One end of a flat steel link in a prosthetic thumb needs a pivot. It's fixed in an aluminium arm with a 2 mm hole. Counting from the arm's outer face: the arm ends at 2.0 mm, then comes the link, 1 mm thick with a 2.1 mm eye, and at 3.25 mm the thumb's housing swings past and mustn't be touched. Arm and housing keep the link from sliding off. You can only get at it from the outer face, where little height is free. The link pulls with up to 160 N and turns slowly through about 60°, with hardly any grease. 200 a year.

Access from one side and a housing close behind leave no room for a nut or a riveted end. So it is a headed pin, pressed into the arm from outside. The shank is 2.02 mm, 0.02 mm tight in the hole, and still 0.08 mm free in the link's eye. A small chamfer helps it in.

It is 3.15 mm long: it passes the whole link and stops 0.1 mm short of the housing. The head, 3.6 mm across and 0.8 mm high, sets that depth.

The link pulls about 0.65 mm from the arm, so 160 N bends the shank with 104 N mm, or 129 MPa. Phosphor bronze bears that and runs on steel with little grease. It is turned from bar in one clamping.

The part in OpenSCAD (millimetres):

```openscad
// Link stud. A headed pin, 0.02 tight in the carrier's arm; the thumb's link turns on its end, between arm and frame.

$fn = 96;

pin_d = 2;
head_d = 3.6;
head_t = 0.8;
stud_length = 3.15;

// A piece that is turned and nothing else.
module make_round(profile) {
    rotate_extrude()
        polygon(profile);
}

r = pin_d / 2 + 0.01;

make_round([
    [0, -stud_length],
    [r - 0.1, -stud_length],
    [r, 0.2 - stud_length],
    [r, 0],
    [head_d / 2, 0],
    [head_d / 2, head_t],
    [0, head_t]
]);
```
